This is the top cover of a small folding quadcopter; 100,000 a year, dry use. Measures in mm: x aft, y right, z up from the feet, origin midway between the rotors.

- It meets the lower body at z 33.5: hull sides at y ±28.2, each with a fin out to y ±32.8 between x -38.7, where it meets the front shoulder, and -14, nose front at x -84, tail at x 71 with a notch to x 67 for the battery latch, round shoulder ends of radius 9.9 about the fold axes at (±67.2, ±52.8). Ribs inside stand 1.3 above the seam, outer faces at y ±27.
- 1.4 screws come up at (±57.3, ±37.6), (±47.5, ±35.5), (-70, ±22.4) and (-26, ±29.7), reaching 3.8 past the seam.
- Each arm's ring, top at z 36, bore 11.24, needs an upper bearing. Arms swing 122 degrees; five wires leave on the axis toward the body.
- A hard landing lifts a ring with 43 N.
- An 8 button at (0, 0), face at z 54.8, has a 10.4 flange with its top at z 53.4.
- A lens 21.8 x 3.4 sits at the nose on the seam.
- Warm electronics lie inside. Stay below z 60.

The shell has to bear four arms as well as cover the electronics, so it is one ABS moulding with 1.1 mm walls, which grow to 1.5 mm on the canopy's upper slopes, parted at its rim. The waist leans 3 degrees and the canopy narrows all the way up to z 55, so both leave the mould.

At each fold axis an 11 mm collar reaches 1.5 mm into the arm's ring. It is hollow and has a 6 mm gap toward the body, through which the wires leave. The shoulder's wall is cut away where the arm swings. Behind that opening a 1.3 mm cross wall and a rib stiffen the jaw against the 43 N.

Twelve bosses, 3.2 mm across with 1.1 mm pilot holes, take the thread-forming screws. The holes are 4.9 mm deep, so the points do not bottom.

The button's hole is 8.4 mm: it clears the button and holds back its flange. Ten slots of 12 x 1.3 mm in the crown let warm air out. The lens sits in a notch open to the rim, so it needs no slide.

CAD program (CadQuery, mm):

```python
"""Upper shell."""

import math
import cadquery as cq

WALL = 1.1
DRAFT = 1
PILOT = 1.1  # for thread-forming screws of 1.4
BOSS = 3.2
SPLIT = 33.5  # seam between the two shells
WAIST_TOP = 39.5
HEIGHT = 55
CEILING = WAIST_TOP - WALL
WAIST_Y = 28.2
WAIST_DRAFT, WAIST_CHAMFER = 3, 0.7
BULKHEAD_X = -59.5  # wall behind the camera
TAIL = [(69.5, 22), (71, 17), (71, 9), (67, 7), (67, 0)]  # with a notch for the battery latch
TAIL_ROOT_Y = 25.5
NOSE_X, NOSE_R = -84, 57
NOSE_ARCS = [(NOSE_R, 19), (9, 47), (46, 24)]  # radius and angle of front, corner and side
FIN = [(-41, 24.5), (-41, 31.2), (-18.2, 32.8), (-10.6, 24.5)]
TUB_X = -53.5
SHOULDER_SCREWS = [(57.3, 37.6), (47.5, 35.5)]
NOSE_SCREW, FIN_SCREW = (-70, 22.4), (-26, 29.7)
CANOPY = [(37, -81.3, 63.5, 25.8), (42, -78.5, 62, 25), (46.5, -72.5, 58, 23.4), (50.5, -62, 49, 20.6), (53.2, -49, 37, 16.8), (HEIGHT, -36, 25, 12)]
CANOPY_FORM = [(0.025, 0.55), (0.12, 0.9), (0.38, 1), (0.7, 0.97), (0.92, 0.83), (0.987, 0.48)]  # shares of length and half width
CROWN_VENT, CROWN_VENT_X, CROWN_VENT_PITCH = (12, 1.3), 10, 3.2
KNUCKLE_X, KNUCKLE_Y, KNUCKLE_R = 67.2, 52.8, 9.9
SWEEP = 58  # from the craft's long axis
SHOULDER_TAPER = (3, 5)  # outer and inner edge
FOLD = 180 - SWEEP
ARM = 48
ARM_TOP = 36
ARM_ROOT_Y = 9.7
ARM_TIP_Y = 7.7
POST_R = 5.5
END_PLAY = 0.15
COLLAR_DEPTH = 1.5
WIRE_GAP = 6
BRACE = 1.3
NOSE_LENS = (22, 3.5)
BUTTON_X = 0
BUTTON_D = 8


def tan(degrees):
    return math.tan(math.radians(degrees))


def polar(radius, degrees, centre=(0, 0)):
    return centre[0] + radius * math.cos(math.radians(degrees)), centre[1] + radius * math.sin(math.radians(degrees))


def pair(*spots):
    """The spots and their mirror images across the craft."""
    return list(dict.fromkeys((x, side * y) for x, y in spots for side in (1, -1)))


def four(*spots):
    return pair(*spots, *((-x, y) for x, y in spots))


def ahead(p):
    return -p[0], p[1]


def across(p):
    return p[0], -p[1]


def group(shapes):
    return cq.Workplane().newObject(list(shapes))


def turned(spot, degrees=0):
    return cq.Location((*spot, 0), (0, 0, 1), degrees)


def inset_by(path, inset):
    """The path moved to its left by the inset, with sharp corners."""
    ways = [math.degrees(math.atan2(b[1] - a[1], b[0] - a[0])) for a, b in zip(path, path[1:])]
    return [
        polar(inset / math.cos(math.radians((after - before) / 2)), (before + after) / 2 + 90, p)
        for p, before, after in zip(path, ways[:1] + ways, ways + ways[-1:])
    ]


def polygon(corners, inset=0):
    """A counterclockwise outline, made smaller by the inset."""
    inner = inset_by([corners[-1], *corners, corners[0]], inset)[1:-1]
    return cq.Wire.makePolygon([cq.Vector(x, y, 0) for x, y in inner], close=True)


def rect(length, width, centre=(0, 0)):
    return [(centre[0] + i * length / 2, centre[1] + j * width / 2) for i, j in ((-1, -1), (1, -1), (1, 1), (-1, 1))]


def layered(plan, levels):
    """A solid with straight sides through the plan at each level, given by height and inset."""
    return cq.Solid.makeLoft([plan(inset).moved(cq.Location((0, 0, z))) for z, inset in levels], True)


def drafted(corners, z0, z1, angle=DRAFT):
    """A prism on the outline from z0 to z1 that narrows by the angle toward z1; it has the outline's size at z0."""
    return layered(lambda inset: polygon(corners, inset), [(z0, 0), (z1, abs(z1 - z0) * tan(angle))])


def pegs(spots, d, z0, z1, angle=0.0):
    """A round boss or hole at each spot: d across at z0, widening by the angle toward z1."""
    height, way = abs(z1 - z0), cq.Vector(0, 0, math.copysign(1, z1 - z0))
    if angle:
        peg = cq.Solid.makeCone(d / 2, d / 2 + height * tan(angle), height, cq.Vector(0, 0, z0), way)
    else:
        peg = cq.Solid.makeCylinder(d / 2, height, cq.Vector(0, 0, z0), way)
    return group(peg.moved(turned(spot)) for spot in spots)


def blocks(spots, size, z0, z1, angle=0.0):
    """A rib or pocket at each spot: its size at z0, widening by the angle toward z1."""
    block = drafted(rect(*size), z0, z1, -angle)
    return group(block.moved(turned(spot)) for spot in spots)


KNUCKLE = (KNUCKLE_X, KNUCKLE_Y)
SHELL_SCREWS = four(*SHOULDER_SCREWS) + pair(NOSE_SCREW, FIN_SCREW)
SHOULDER = turned(KNUCKLE, SWEEP)  # the rear right one; +y is the side that the arm folds to


def at_shoulders(shape):
    """A feature drawn in an arm's frame, at all four knuckles."""
    right = shape.moved(SHOULDER)
    rear = [right, right.mirror("XZ")]
    return group(rear + [s.mirror("YZ") for s in rear])


def waist_plan(inset=0):
    """The hull with its four shoulders."""
    outer_way, inner_way = SWEEP + SHOULDER_TAPER[0], SWEEP - SHOULDER_TAPER[1]
    outer, inner = (polar(KNUCKLE_R, a, KNUCKLE) for a in (outer_way - 90, inner_way + 90))
    tip = polar(KNUCKLE_R - inset, SWEEP, KNUCKLE)
    inner_root = (inner[0] - (inner[1] - WAIST_Y) / tan(inner_way), WAIST_Y)
    tail_root = (outer[0] - (outer[1] - TAIL_ROOT_Y) / tan(outer_way), TAIL_ROOT_Y)
    nose_root = (BULKHEAD_X, outer[1] - (outer[0] + BULKHEAD_X) * tan(outer_way))

    # the four sides between the shoulders: tail, right, nose and left
    tail = [outer, tail_root, *TAIL[:-1]]
    right = [inner, inner_root, ahead(inner_root), ahead(inner)]
    nose = [ahead(outer), nose_root]
    sides = [
        [*map(across, tail), *tail[::-1]],
        right,
        [*nose, *map(across, nose[::-1])],
        [*map(across, right[::-1])],
    ]
    sides = [inset_by(side, inset) for side in sides]
    tips = [tip, ahead(tip), across(ahead(tip)), across(tip)]

    plan = cq.Workplane().moveTo(*sides[0][0])
    for side, middle, following in zip(sides, tips, sides[1:] + sides[:1]):
        for corner in side[1:]:
            plan = plan.lineTo(*corner)
        plan = plan.threePointArc(middle, following[0])
    return plan.close().val()


def nose_plan(inset=0):
    """Tangent arcs that bend to the right, mirrored across the craft."""
    front = (NOSE_X + inset, 0)
    half, point, heading = [], front, 90
    for radius, turn in NOSE_ARCS:
        centre = polar(radius - inset, heading - 90, point)
        middle = polar(radius - inset, heading + 90 - turn / 2, centre)
        point = polar(radius - inset, heading + 90 - turn, centre)
        half += [middle, point]
        heading -= turn
    half = half[1:]  # the front arc runs across the middle
    ring = [*map(across, half[::-1]), front, *half]

    plan = cq.Workplane().moveTo(*ring[0])
    for middle, end in zip(ring[1::2], ring[2::2]):
        plan = plan.threePointArc(middle, end)
    return plan.lineTo(TUB_X + 3, point[1]).lineTo(TUB_X + 3, -point[1]).close().val()


def fin_plan(inset=0):
    return polygon(FIN[::-1], inset)


def canopy(inset=0):
    levels = []
    for z, nose, tail, half in CANOPY:
        nose, tail, half = nose + inset, tail - inset, half - inset
        right = [(nose + along * (tail - nose), share * half) for along, share in CANOPY_FORM]
        ring = [(tail, 0), *right[::-1], (nose, 0), *((x, -y) for x, y in right)]
        edge = cq.Edge.makeSpline([cq.Vector(x, y, z - inset) for x, y in ring], periodic=True)
        levels.append(cq.Wire.assembleEdges([edge]))
    return cq.Solid.makeLoft(levels)


def upper_skin(inset=0):
    """The canopy on the waist that carries the shoulders; with an inset, the room in them."""
    def side(z):
        return inset + (z - SPLIT) * tan(WAIST_DRAFT)

    top = WAIST_TOP - inset
    if inset:
        levels = [(SPLIT, inset), (top, side(top))]
    else:
        edge = top - WAIST_CHAMFER * math.cos(math.radians(WAIST_DRAFT))
        levels = [(SPLIT, 0), (edge, side(edge)), (top, side(top) + WAIST_CHAMFER)]
    fin = layered(fin_plan, levels)
    return (
        cq.Workplane(obj=layered(waist_plan, levels))
        .union(group([layered(nose_plan, levels)]))
        .union(group([fin, fin.mirror("XZ")]))
        .union(group([canopy(0.95 * inset)]))
    )


ARM_TAPER = math.degrees(math.atan2(ARM_ROOT_Y - ARM_TIP_Y, ARM))
HEEL = polar(ARM_ROOT_Y, FOLD + 90)
FOLDED_SIDE = turned(HEEL, FOLD - ARM_TAPER)  # x runs along the side of the folded arm, y toward the body


def jaw_opening(z):
    """Where a shoulder's wall is left off from z to the seam, for the arm to swing; the wall's two ends are its stops."""
    far = polar(32, FOLD - ARM_TAPER, HEEL)
    corners = [(0, -14), (14, -14), (14, far[1]), far, polar(4, FOLD - ARM_TAPER, HEEL), (0, 0)]
    return drafted(corners, z, SPLIT + math.copysign(0.5, SPLIT - z), -DRAFT)


def rib(start, end, z0, z1, thick=BRACE):
    """A rib between two spots, its thickness at z0 and drafted toward z1."""
    middle, heading = [(a + b) / 2 for a, b in zip(start, end)], math.degrees(math.atan2(end[1] - start[1], end[0] - start[0]))
    return drafted(rect(math.dist(start, end), thick), z0, z1, -DRAFT).moved(turned(middle, heading))


def cross_wall(start, z):
    """Closes a shoulder behind its jaw, and braces the stop of the folded arm."""
    return rib((start, 0.3 + BRACE / 2), (22, 0.3 + BRACE / 2), SPLIT, z).moved(FOLDED_SIDE)


def fold_collar():
    """The upper bearing of an arm: a collar, open toward the body so that the wires leave on the fold's axis."""
    return (
        cq.Workplane(origin=(0, 0, ARM_TOP - COLLAR_DEPTH))
        .circle(POST_R)
        .extrude(COLLAR_DEPTH + END_PLAY)
        .faces("<Z")
        .edges()
        .chamfer(0.3)
        .union(pegs([(0, 0)], 2 * (POST_R + 1.2), ARM_TOP + END_PLAY, CEILING + WALL / 2))
        .cut(pegs([(0, 0)], 2 * (POST_R - WALL - 0.3), CEILING, SPLIT, DRAFT))
        .cut(blocks([(-POST_R, 0)], (POST_R + 1, WIRE_GAP), CEILING, SPLIT, DRAFT))
        .val()
    )


def lens_notch():
    return drafted(rect(6, NOSE_LENS[0], (NOSE_X, 0)), SPLIT + NOSE_LENS[1], SPLIT - 0.5, -DRAFT)


room = (
    upper_skin(WALL)
    .cut(pegs(SHELL_SCREWS, BOSS, SPLIT, WAIST_TOP + 4, DRAFT))
    .cut(blocks(pair((FIN_SCREW[0], FIN_SCREW[1] + 1.4)), (BOSS - 0.4, 2), SPLIT, WAIST_TOP, DRAFT))
)
for brace in (cross_wall(7.5, WAIST_TOP), rib((-4.8, 4), (-17.4, 0.8), SPLIT, WAIST_TOP)):  # beside the wires' way
    room = room.cut(at_shoulders(brace))

crown_vents = (
    cq.Workplane(origin=(0, 0, HEIGHT))
    .pushPoints([(x, i * CROWN_VENT_PITCH) for x in (CROWN_VENT_X + 2, -2 * CROWN_VENT_X) for i in range(-2, 3)])
    .slot2D(*CROWN_VENT)
    .extrude(-2)
)

shell = (
    upper_skin()
    .cut(room)
    .cut(at_shoulders(jaw_opening(ARM_TOP + 2 * END_PLAY)))
    .union(at_shoulders(fold_collar()))
    .cut(group([lens_notch()]))
    .cut(pegs(SHELL_SCREWS, PILOT, SPLIT, CEILING))
    .cut(pegs([(BUTTON_X, 0)], BUTTON_D + 0.4, HEIGHT - 2, HEIGHT))
    .cut(crown_vents)
)

result = shell
```
